To even out the side gaps between its cutters, each rotor of a shredder is shifted lengthwise by changing what lies under its drive-end bearing housing, while the housing stays on the shaft and its screws are only slackened. The space is between a flat end plate and a flange of 166 mm, round a 134 mm spigot; eight M8 screws cross it on a 150 mm circle, the first 22.5 degrees above the horizontal, as do two M8 jack screws straight above and below the shaft. The housing should stand 1 mm off the plate, adjustable by 0.5 mm either way, in a dusty hall that is hosed nearby; two housings with two pieces each make 480 pieces a year.

A closed ring could go on only with the housing off, so the shim is half a ring, and one half slides in from above and one from below. Five slots, 9 mm wide, run parallel to that movement and open toward the split. They pass four slackened screws and a jack screw, which can hold the flange off the plate meanwhile.

The outside matches the 166 mm flange, so the clamped face is supported to its edge. The 135 mm bore clears the spigot by 0.5 mm. Each half stops 0.5 mm short of the centre line, so the two never meet before they are home.

The thickness comes from the sheet: 1 mm as standard, and 0.5 to 1.5 mm to choose from. Both halves under one flange must be alike, or the housing would tilt.

Laser cutting suits the flat outline at any of these thicknesses. Stainless steel 304 does not rust in the damp joint, where rust would alter the setting and jam the shim.

The model, in CadQuery:

```python
"""Setting shim. Half a ring above the X axis; its slots, for four screws and a jack screw, all open toward the split."""

from math import cos, hypot, radians, sin
import cadquery as cq

SETTING_SHIM_T, SETTING_SHIM_GAP = 1, 1
HOUSING_D = 134
HOUSING_FLANGE_D = 166
HOUSING_CIRCLE = 150
HOUSING_SCREWS = 8
SEAT_LEAD = (HOUSING_D + 1, 1.5)  # diameter and depth of the step that leads the spigot in
CLEARANCE = {4: 4.5, 5: 5.5, 6: 6.6, 8: 9, 10: 11, 12: 13.5, 16: 17.5}


def polar(radius, angle):
    return radius * cos(radians(angle)), radius * sin(radians(angle))


def circle_of(diameter, count, start=0):
    return [polar(diameter / 2, start + k * 360 / count) for k in range(count)]


HOUSING_HOLES = circle_of(HOUSING_CIRCLE, HOUSING_SCREWS, 180 / HOUSING_SCREWS)
DRAW_HOLES = circle_of(HOUSING_CIRCLE, 2, 90)

bore = SEAT_LEAD[0] / 2
part = cq.Workplane("XY").circle(HOUSING_FLANGE_D / 2).circle(bore).extrude(SETTING_SHIM_T)
for x, y in HOUSING_HOLES + DRAW_HOLES:
    if y > 0:
        part = part.pushPoints([(x, 0)]).slot2D(2 * y + CLEARANCE[8], CLEARANCE[8], 90).cutThruAll()

result = (
    part.moveTo(0, (SETTING_SHIM_GAP - HOUSING_FLANGE_D) / 2)
    .rect(2 * HOUSING_FLANGE_D, HOUSING_FLANGE_D)
    .cutThruAll()
    .edges("|Z")
    .filter(lambda corner: hypot(corner.Center().x, corner.Center().y) < bore + 1)
    .fillet(1)
)
```
